Job: put at least 800 kg behind a tow tractor's driven axle, in six equal pieces that a small hoist can lift in from below. That is 360 pieces a year.

The bay, with x forward from the rear plate's front face, y from the centreline and z from the floor:
- side rails at y ±410;
- axle reducer from x 309;
- cables above z 703;
- tail plate, which leans forward from the rear plate's top at z 620: its inner face crosses x 0 at z 704;
- nothing below z 250.

The rear plate, 50 mm thick, has four 22 mm holes for M20 rods at y ±300, z 330 and 560. The stack must not shift in a hard stop at 0.7 g. It hangs over wet, salted ground.

The bay is small for 800 kg, so density decides: steel at 7.85 kg per litre, as plain S235 plate. Each slab is 810 x 440 x 50 mm and weighs 139 kg, so six give 835 kg. Concrete in the same space would give about 260 kg.

Six slabs make a stack 300 mm deep, which stops 9 mm short of the reducer. The width leaves 5 mm to each rail, so a slab can be raised between them on a hoist. The top, at z 700, stays 3 mm under the cables, and the first slab's top edge clears the leaning tail plate by 1.7 mm.

The outline is plasma cut with 20 mm corners. Four 22 mm holes are drilled for the M20 rods, which clamp the whole stack to the rear plate. The edges are brushed before painting.

CAD program (CadQuery, mm):

```python
"""Ballast slab."""

import cadquery as cq

SIDES = (-1, 1)  # first copy right, second copy left
CLEAR = {3: 3.4, 4: 4.5, 5: 5.5, 6: 6.6, 8: 9, 10: 11, 12: 13.5, 14: 15.5, 16: 17.5, 20: 22}
EDGE_BREAK = 0.3  # on the cut edges of outside plates, which are too large to tumble: brushed at the bench before coating
HEAVY = 50
REAR_PLATE_Z = (260, 620)
BALLAST_HALF = 405
BALLAST_TOP = 700

BALLAST_RODS = [(s * 300, z) for s in SIDES for z in (330, 560)]

result = (
    cq.Workplane("YZ", origin=(0, 0, (REAR_PLATE_Z[0] + BALLAST_TOP) / 2))
    .rect(2 * BALLAST_HALF, BALLAST_TOP - REAR_PLATE_Z[0])
    .extrude(HEAVY)
    .edges("|X")
    .fillet(20)
    .faces("<X or >X")
    .edges()
    .chamfer(EDGE_BREAK)
    .faces(">X")
    .workplane(origin=(0, 0, 0))
    .pushPoints(BALLAST_RODS)
    .hole(CLEAR[20])
)
```
